When a drop-out fuse is closed, the cap on top of its tube is caught and held by a springy contact. Design this contact, which also carries 100 A.

- Datum: an M10 bolt's axis and the top face of the arm that the contact is clamped to. The arm ends 18 mm in front of the bolt.
- Closed, the cap is centred 110 mm in front, its top 19.4 mm below the datum face. The top is 15.5 mm across and widens to 22 in a cone that slopes 30 degrees.
- The cap swings in from the front, up to 2.3 mm off centre sideways.
- It should start to let go at about 110 N sideways.
- A coil spring, 26.4 mm inside and 32 outside, presses from above with 104 N. A guide pin with a 4 mm tenon is fixed on its axis and lets the contact follow the cap down 8 mm.
- A hood leaves 42 mm of width.
- Rain and frost; 30,000 a year.

Phosphor bronze both conducts and springs. I stamp the leaf from 1.5 mm strip, 35 mm wide, and silver it. At 100 A its 52 mm² carry 1.9 A/mm².

If the leaf made the 104 N itself over its 90 mm free length, it would reach 104 x 90 / 13.1 = 710 MPa. So it is shaped to lie unstressed when closed and leaves the force to the coil spring. It bends most in following the cap down 8 mm: 3 x 110,000 x 1.5 x 8 / (2 x 90²) = 244 MPa.

The latch is a dimple 3 mm deep. Its mouth measures 21 mm front to back, so the cap's cone sits 1.6 mm deep on the rim. With a friction of 0.3, sliding out starts at 104 x tan(30° + 17°), about 110 N, and takes up to 125 as the spring is pressed further. Across, the mouth is 26 mm long, which accepts a cap 2.5 mm off centre. On top, the raised dimple also centres the spring.

The front end turns up 13 mm, so the arriving cap lifts the leaf.

The part in build123d (millimetres):

```python
"""Contact leaf. Origin on the bolt's axis, 5 mm below the arm's top face; x points to the front, z up."""

from build123d import *

MID_Z = 238
PAD_T = 10
INSERT_Z = 172
UPPER_REACH = 61
SQUARE_HOLE = 11
TUBE_X, MOUTH_Z = 171, 39
CAP_Z = 335
CAP_H = 21.6
BAR_T = 5
STRIP_T = 1.5
LEAF_W = 35
LEAF_R = 14
LEAF_END_R = 13
LAP = 13
DIMPLE_D, DIMPLE_W, DIMPLE_H = 15, 20, 3  # oblong, to seat a cap that comes in off centre sideways
LATCH = 1.6
TENON_D = 4
CONTACT_X = TUBE_X - UPPER_REACH
CONTACT_Z = MOUTH_Z + CAP_Z + CAP_H - LATCH - MID_Z - INSERT_Z  # the leaf's underside
LEAF_Z = (PAD_T + STRIP_T) / 2
GUIDE_Z = CONTACT_Z + DIMPLE_H + STRIP_T
PIN_PLAY = 0.2


def xz(point, y=0):
    return Vector(Vector(point).X, y, Vector(point).Y)


LEAF = [(-LAP, LEAF_Z), (28, LEAF_Z), (CONTACT_X - 18.5, CONTACT_Z + STRIP_T / 2), (CONTACT_X + 21, CONTACT_Z + STRIP_T / 2), (CONTACT_X + 36, -2.5)]


def bent(path, t, r, width, end_r=0):
    """A strip along a middle line, with inside radius r and, if wanted, round corners at its far end."""
    with BuildPart() as strip:
        with BuildLine() as middle:
            FilletPolyline(*map(xz, path), radius=r + t / 2)
        with BuildSketch(Plane(xz(path[0]), x_dir=(0, 1, 0), z_dir=xz(path[1]) - xz(path[0]))):
            Rectangle(width, t)
        sweep(path=middle.wire())
        if end_r:
            fillet([strip.edges().sort_by_distance(xz(path[-1], y))[0] for y in (-width / 2, width / 2)], end_r)
    return strip.part


def punched(strip, *bolts):
    """A bent strip with a square hole at each carriage bolt."""
    with BuildPart() as piece:
        add(strip)
        with Locations(*bolts):
            Box(SQUARE_HOLE, SQUARE_HOLE, 2 * BAR_T, mode=Mode.SUBTRACT)
    return piece.part


strip = punched(bent(LEAF, STRIP_T, LEAF_R, LEAF_W, LEAF_END_R), Pos(Z=LEAF_Z))
with BuildPart() as leaf:
    add(strip)
    for z, mode in ((CONTACT_Z + STRIP_T, Mode.ADD), (CONTACT_Z, Mode.SUBTRACT)):
        with BuildSketch(Plane.XY.offset(z)), Locations((CONTACT_X, 0)):
            SlotOverall(DIMPLE_W + 2 * DIMPLE_H, DIMPLE_D + 2 * DIMPLE_H, rotation=90)
        extrude(amount=DIMPLE_H, taper=45, mode=mode)
    with Locations((CONTACT_X, 0, GUIDE_Z)):
        Hole((TENON_D + PIN_PLAY) / 2)

result = leaf.part
```
